Between a robot's touch screen and the cover above it there is a gap of 2 mm, which has to be closed against dust and crumbs. The screen's glass is 229 × 143 mm with 8 mm corners. Take the middle of the visible window as datum: the glass's middle lies 3 mm below it. The cover's opening is 217 mm wide with 2 mm corners, and at its underside runs from 63.9 mm above the datum to 68.1 mm below. The seal must not show in the opening. It is stuck to the glass before the two are drawn together by screws, and must not need much force, as both are flat and thin. Production is 2,000 robots a year.

Soft foam suits a thin glass and a plastic cover, as it follows small waves without pressing hard. I choose 3 mm sheet. In the 2 mm gap it is squeezed by a third, enough to stay in touch all round.

The outside follows the glass, 229 × 143 mm with R8 corners, so it can be placed by eye along the edge. The inside is 219 × 134 mm with R3 corners, and its middle lies 2.5 mm below the window's. That shift follows the cover's opening, which sits low at its underside. The foam then stays hidden by 1 mm at the sides, 0.6 mm above and 1.4 mm below. An inside only 132 mm high, with its middle 1.5 mm below the window's, would bring the foam 0.6 mm past the opening's lower edge at the underside: the cover would still hide that when seen square to the glass, but a sliver could show from steeply above. In the upper corners R5 would come level with the opening's edge, so nothing would hide the foam there; R3 keeps it behind the edge.

What is left is a frame 5 mm wide at the sides and below, and 4 mm above. The top strip is the narrow one and must be laid with care. A steel-rule die cuts both outlines in one stroke.

CAD program (build123d, mm):

```python
"""Screen gasket."""

from build123d import *

SCREEN_W = 217
SCREEN_H = 132
PANEL = (229, 143, 8)
PANEL_SHIFT = -3
PANEL_CORNER, GASKET_WINDOW, GASKET_T = 8, (SCREEN_W + 2, SCREEN_H + 2, 3), 3
GASKET_SHIFT = -2.5  # of its inside: the cover's opening sits low at its underside

with BuildPart() as gasket:
    with BuildSketch():
        with Locations((0, PANEL_SHIFT)):
            RectangleRounded(*PANEL[:2], PANEL_CORNER)
        with Locations((0, GASKET_SHIFT)):
            RectangleRounded(*GASKET_WINDOW, mode=Mode.SUBTRACT)
    extrude(amount=GASKET_T)

result = gasket.part
```
